The seat carries the coil spring in a levelling foot and climbs 5 mm on a screw. Load: 91 N down, 660 N mm of twist. 8,000 a year.

Heights are from the dial face it rests on when lowest. A knurled brass nut, 16 mm across with a groove 1.5 wide and 0.75 deep at mid-height, fills 0 to 14 on the axis, held fast. The spring stands at 14: 30 mm outside, 24.8 inside, to be gripped. Inside stands a 20 mm cup, to be centred. The dial has a collar, 37.5 mm bore, up to 3.

The housing round the seat, 51.1 mm across inside at its ceiling, sways 2 mm without touching. Its 41 mm ring, top at 18.5, must catch the seat after rising 3 mm, even at full sway. Its ceiling, at 37, lands on the seat after 13 mm. Four dogs, 1.6 mm thick, reach in to radius 20.5 and must allow 30 degrees each way.

I mould the seat in ABS round the nut, so knurl and groove lock it without a second operation.

The body is a cup 24 mm high, because the ceiling lands at 37 - 13. Its neck is 37 mm across, 2 mm clear of the ring, and tapers to about 36.2 mm at the foot, inside the dial's collar. A flange 47 mm across and 2.5 mm thick has its underside at 21.5 mm, so the ring catches it after 3 mm and still laps it by 1 mm at full sway. Four 64-degree notches give the dogs their 30 degrees each way.

The spring stands on the cup's floor round a 25.2 mm spigot, 0.4 mm over the coil's bore. The spigot's 20.4 mm bore centres the small cup.

Solid plastic round the nut would sink and warp. The underside is therefore cored, leaving a 22 mm boss, a 2 mm outer wall, a 2.5 mm floor and six 1.2 mm ribs.

The model, in CadQuery:

```python
"""Seat. A cup for the spring, moulded round the insert; the notches in its stop flange take the case's dogs."""

from math import cos, radians, sin, tan
import cadquery as cq

SLAB_T = 30
HEIGHT = 80  # without payload, dials down
WALL, THIN_WALL, RIB, RIB_R = 2.5, 2, 1.2, 1
DRAFT, BLEND = 1, 0.6
BASE_H = 3.5
PAD_T = 1
PAD_RECESS = 0.5
DIAL_H = 6.5
DIAL_GAP = 0.5
INSERT_D, INSERT_L = 16, 14
KEY_W, KEY_DEPTH = 1.5, 0.75  # grooves that the plastic fills
CASE_H = 26
SWAY, REBOUND = 2, 3  # free travel sideways and upward
NECK_D, NUT_BOSS_D, SEAT_RIBS = 37, 22, 6
KEEPER_H = 5.5
KEEPER_BORE = NECK_D + 2 * SWAY
FLANGE_D = KEEPER_BORE + 2 * (SWAY + 1)  # laps the keeper ring by 1 at full sway
DOGS = 4
NOTCH_ANGLE = 64
WIRE = 2.6
SPRING_D = 30
SPIGOT_H, SPIGOT_WALL, COIL_GRIP, LEAD_IN = 3, 2.4, 0.4, 0.6
SPIGOT_D = SPRING_D - 2 * WIRE + COIL_GRIP
BASE_Z = PAD_T - PAD_RECESS
SEAT_Z = BASE_Z + BASE_H + DIAL_GAP + DIAL_H
SLAB_Z = HEIGHT - SLAB_T
CASE_Z = SLAB_Z - CASE_H
SINK = CASE_Z - SEAT_Z
SEAT_H = SINK + KEEPER_H + REBOUND + WALL


def lean(height):
    """How far a drafted wall leans over its height."""
    return height * tan(radians(DRAFT))


def edges_at(part, z):
    return part.edges().filter(lambda e: abs(e.Center().z - z) < 0.001)


def spigot():
    """Grips the spring's end coil, behind a lead-in; its bore centres the small cup inside the spring."""
    part = (
        cq.Workplane("XY")
        .circle(SPIGOT_D / 2)
        .circle(SPIGOT_D / 2 - SPIGOT_WALL)
        .extrude(SPIGOT_H)
    )
    return edges_at(part, SPIGOT_H).chamfer(LEAD_IN)


neck, flange, rim = NECK_D / 2, FLANGE_D / 2, SEAT_H - WALL
foot, cup = neck - lean(rim), neck - THIN_WALL
bore, key = INSERT_D / 2, INSERT_D / 2 - KEY_DEPTH
key_z = (INSERT_L - KEY_W) / 2

# cup, with the insert's bore and the key that fills its groove
seat = (
    cq.Workplane("XZ")
    .polyline([
        (bore, 0), (foot, 0), (neck, rim), (neck, SEAT_H), (cup, SEAT_H),
        (cup - lean(SEAT_H - INSERT_L), INSERT_L), (bore, INSERT_L),
        (bore, key_z + KEY_W), (key, key_z + KEY_W), (key, key_z), (bore, key_z),
    ])
    .close()
    .revolve(360, (0, 0, 0), (0, 1, 0))
)
seat = edges_at(seat, INSERT_L).sort(lambda e: e.radius())[-1].fillet(BLEND)

# stop flange: the lugs left between the notches
half_lug = radians(180 / DOGS - NOTCH_ANGLE / 2)
lug_x, lug_y = flange * cos(half_lug), flange * sin(half_lug)
lug = (
    cq.Workplane("XY", origin=(0, 0, rim))
    .moveTo(0, 0)
    .lineTo(lug_x, -lug_y)
    .threePointArc((flange, 0), (lug_x, lug_y))
    .close()
    .extrude(WALL)
)
lugs = cq.Workplane("XY", origin=(0, 0, rim)).circle(neck).extrude(WALL)
for i in range(DOGS):
    lugs = lugs.union(lug.rotate((0, 0, 0), (0, 0, 1), i * 360 / DOGS))
lugs = lugs.edges("|Z").fillet(RIB_R)
lugs = lugs.cut(cq.Workplane("XY", origin=(0, 0, rim)).circle(cup).extrude(WALL))
seat = seat.union(lugs)

# cores between the ribs
cores = (
    cq.Sketch()
    .circle(foot - THIN_WALL)
    .circle(NUT_BOSS_D / 2, mode="s")
    .parray(neck / 2, 0, 360, SEAT_RIBS)
    .rect(neck, RIB, mode="s")
    .reset()
    .vertices()
    .fillet(RIB_R)
)
seat = seat.cut(cq.Workplane("XY").placeSketch(cores).extrude(INSERT_L - WALL, taper=DRAFT))
seat = edges_at(seat, INSERT_L - WALL).fillet(BLEND)

seat = seat.union(spigot().translate((0, 0, INSERT_L)))

result = seat
```
